An enclosed benchtop imager, 25 kg at most in all, needs its floor, 100 a year, able to stand wiping with 70% ethanol. In plan (x back, y left, from the centre of the 478 x 335 mm housing) it fills everything behind x -144.5, with R25 rear corners. It meets M6 foot screws (-133.5/140.5, ±210), M6 pillar threads (-112/141, -148/196), a cast front's M4 threads (-133.5, 0/±175) that may lie 0.5 mm out, rear corner posts clamped by M5 tie rods from the roof (152.5, ±224), M3 threads under a power supply (104, -67/-1), M3 studs of a controller (-85/35, 45/125), M4 screws for a mains cover (40, -119/21) and for earth (50, -190), and 2 mm side and rear panels centred 7.5 mm inside the outline.

Everything in the housing stands on this plate, so I mill it from 10 mm aluminium 6061-T6, which needs no mould at 100 a year, and paint it. It weighs 47.8 x 31.2 x 1.0 cm x 2.7 g = 4.0 kg before holes. In steel it would be 11.7 kg, almost half of what the instrument may weigh.

The pillar screws' heads are sunk 6.5 mm, which leaves 3.5 mm under them; a 6 mm plate would be cut right through. Feet, standoffs, mains cover and earth screw into threads in the plate itself.

Grooves 2.5 mm wide and 4 mm deep hold the panels without screws. The front's M4 screws pass 5.5 mm holes, so a casting 0.5 mm out still fits. Each tie rod's nut lies in a recess 13 mm across and 6 mm deep. The lower edge is rounded to 4 mm along sides and rear.

CAD program (OpenSCAD, mm):

```openscad
// Base.

$fn = 96;

WIDTH = 478;
DEPTH = 335;
SIDE_Y = WIDTH / 2;
REAR_X = DEPTH / 2;
FRONT_X = -DEPTH / 2;
FOOT_H = 12;
PAD_T = 2;
BASE_Z = FOOT_H + PAD_T;
BASE_T = 10;
FLOOR_Z = BASE_Z + BASE_T;
SEAM_X = FRONT_X + 23;
CORNER_R = 25;
EDGE_R = 4;
POST = 31.5;
TIE_IN = 15;
COVE_R = 4;
COVE_END = 26;
COVE_FRONT = 18;
COVE_Z = [18.5, 341];
PANEL_IN = 7.5;
PANEL_LAP = 3.5;
GROOVE_W = 2.5;
GROOVE_DEEP = 4;
PANEL_X = [SEAM_X - PANEL_LAP, REAR_X - POST + PANEL_LAP];
PANEL_Y = SIDE_Y - POST + PANEL_LAP;
PANEL_Z = FLOOR_Z - GROOVE_DEEP;
FEET = [for (x = [-133.5, 140.5], y = [-210, 210]) [x, y]];
TIES = [for (s = [-1, 1]) [REAR_X - TIE_IN, s * (SIDE_Y - TIE_IN)]];
NUT_BORE = 13;
NUT_DEEP = 6;
LUG_X = SEAM_X + 11;
LUG_HOLE = 5.5;
TIE_HOLE = 6.6;
BASE_LUGS = [for (y = [-175, 0, 175]) [LUG_X, y]];
PILLARS = [for (x = [-112, 141], y = [-148, 196]) [x, y]];
SUPPLY_AT = [104, -34];
SUPPLY_HOLES = [[0, -33], [0, 33]];
SUPPLY_SINK = 3;
COVER_X = 50;
COVER_Y = -49;
COVER_SCREWS = [-70, 70];
COVER_HOLE = 10;
COVER_TAPS = [for (y = COVER_SCREWS) [COVER_X - COVER_HOLE, COVER_Y + y]];
BASE_EARTH = [50, -190];
BOARD_AT = [-25, 85];
BOARD = [130, 90];
BOARD_HOLES = [for (sx = [-1, 1], sy = [-1, 1]) [sx * (BOARD.x / 2 - 5), sy * (BOARD.y / 2 - 5)]];
CLEAR_M3 = 3.4;
CLEAR_M6 = 6.6;
SINK_D_M3 = 6;
SINK_D_M6 = 11;
SINK_M6 = 6.5;
eps = 0.01;

function moved(origin, points) = [for (p = points) origin + p];

// A box between pairs of limits, with all its edges rounded.
module rounded_span(x, y, z, r) {
    hull()
        for (px = [x[0] + r, x[1] - r], py = [y[0] + r, y[1] - r], pz = [z[0] + r, z[1] - r])
            translate([px, py, pz]) sphere(r);
}

// Holes right through the base.
module holes(d, places) {
    for (p = places)
        translate([p.x, p.y, BASE_Z - eps]) cylinder(d = d, h = BASE_T + 2 * eps);
}

// Flat-bottomed holes from the underside.
module sinks(d, depth, places) {
    for (p = places)
        translate([p.x, p.y, BASE_Z - eps]) cylinder(d = d, h = depth + eps);
}

// A rear corner, with its lower edge rounded.
module corner() {
    rotate_extrude()
        polygon(concat(
            [[0, BASE_Z], [0, FLOOR_Z], [CORNER_R, FLOOR_Z]],
            [for (i = [0:24]) let (a = -i * 90 / 24)
                [CORNER_R - EDGE_R + EDGE_R * cos(a), BASE_Z + EDGE_R + EDGE_R * sin(a)]]
        ));
}

module plate() {
    hull() {
        for (s = [-1, 1]) {
            translate([REAR_X - CORNER_R, s * (SIDE_Y - CORNER_R), 0]) corner();
            translate([SEAM_X, s * (SIDE_Y - EDGE_R), BASE_Z + EDGE_R])
                rotate([0, 90, 0]) cylinder(r = EDGE_R, h = 1);
        }
        translate([SEAM_X, -SIDE_Y, BASE_Z + EDGE_R]) cube([1, WIDTH, BASE_T - EDGE_R]);
    }
}

module coves() {
    for (s = [0, 1])
        mirror([0, s, 0])
            rounded_span([FRONT_X + COVE_FRONT, REAR_X - COVE_END],
                         [SIDE_Y - COVE_R, SIDE_Y + 4 * COVE_R], COVE_Z, COVE_R);
    rounded_span([REAR_X - COVE_R, REAR_X + 4 * COVE_R],
                 [COVE_END - SIDE_Y, SIDE_Y - COVE_END], COVE_Z, COVE_R);
}

// A round-ended groove between two points.
module groove(a, b) {
    translate([0, 0, PANEL_Z])
        linear_extrude(GROOVE_DEEP + eps)
            hull()
                for (p = [a, b]) translate(p) circle(d = GROOVE_W);
}

module grooves() {
    for (s = [-1, 1])
        groove([PANEL_X[0], s * (SIDE_Y - PANEL_IN)], [PANEL_X[1], s * (SIDE_Y - PANEL_IN)]);
    groove([REAR_X - PANEL_IN, -PANEL_Y], [REAR_X - PANEL_IN, PANEL_Y]);
}

module base() {
    difference() {
        plate();
        coves();
        grooves();
        holes(LUG_HOLE, BASE_LUGS);
        holes(TIE_HOLE, TIES);
        holes(CLEAR_M6, PILLARS);
        holes(CLEAR_M3, moved(SUPPLY_AT, SUPPLY_HOLES));
        holes(6, FEET);
        holes(4, concat([BASE_EARTH], COVER_TAPS));
        holes(3, moved(BOARD_AT, BOARD_HOLES));
        sinks(NUT_BORE, NUT_DEEP, TIES);
        sinks(SINK_D_M6, SINK_M6, PILLARS);
        sinks(SINK_D_M3, SUPPLY_SINK, moved(SUPPLY_AT, SUPPLY_HOLES));
    }
}

base();
```
